An air valve's end must be sealed between a machined aluminium face and a flat steel cover. Measured from the valve axis, four M6 bolts pass at 21.5 mm to each side and 20 mm up and down, tightened to 8 N m. A square rubber stop, 29 mm over its rounded corners, reaches through the joint to the cover. A 4 mm air hole opens in the aluminium face 23 mm above the axis, and its air, at up to 8.3 bar, must reach the valve's end within the joint. The aluminium face ends 29.5 mm above and below the axis. Surroundings are oily, with some wash water. Two go into each pump, 6,000 a year.

The joint needs a sheet that stays stiff under the bolts and can carry an air channel in its own thickness. Pressboard 1.5 mm thick does both and is cut in one stroke on a steel-rule die. It takes up water, so the bolts need checking where floors are hosed.

A round window of 31 mm clears the rubber stop by 1 mm. A 5 mm notch runs from the window past the air hole and ends 25.5 mm from the axis, which leaves 4 mm of aluminium face to seal beyond it. I cut the same notch downward too, so the gasket cannot be fitted wrong way up.

Four bolts at 8 N m clamp with about 27 kN, against some 0.7 kN of air. The narrowest web, beside the bolt holes, is 3.7 mm.

The model, in build123d:

```python
"""Gasket. A notch leads the air from its hole to the valve's end, whichever way up it is fitted.

Drawn flat about the valve axis, which is z here; up on the pump is y.
VALVE_Z and SIGNAL_Z are the heights of the valve axis and the air hole from the pump's rod, 36 mm above the valve axis.
"""

from build123d import *

M6_CLEAR = 6.6
VALVE_Z = -36
LEG_BOLTS = (43, 40)
SIGNAL_Z = -13
GASKET_T, GASKET_SIZE, GASKET_CORNER = 1.5, (57, 63), 4
GASKET_WINDOW, GASKET_NOTCH = 31, 5
SIDES = (1, -1)
LEG_HOLES = [(i * LEG_BOLTS[0] / 2, k * LEG_BOLTS[1] / 2) for k in SIDES for i in SIDES]

with BuildPart() as gasket:
    with BuildSketch():
        RectangleRounded(*GASKET_SIZE, GASKET_CORNER)
        Circle(GASKET_WINDOW / 2, mode=Mode.SUBTRACT)
        SlotCenterPoint((0, 0), (0, SIGNAL_Z - VALVE_Z), GASKET_NOTCH, mode=Mode.SUBTRACT)
        with Locations(LEG_HOLES):
            Circle(M6_CLEAR / 2, mode=Mode.SUBTRACT)
    extrude(amount=GASKET_T / 2, both=True)

result = gasket.part
```
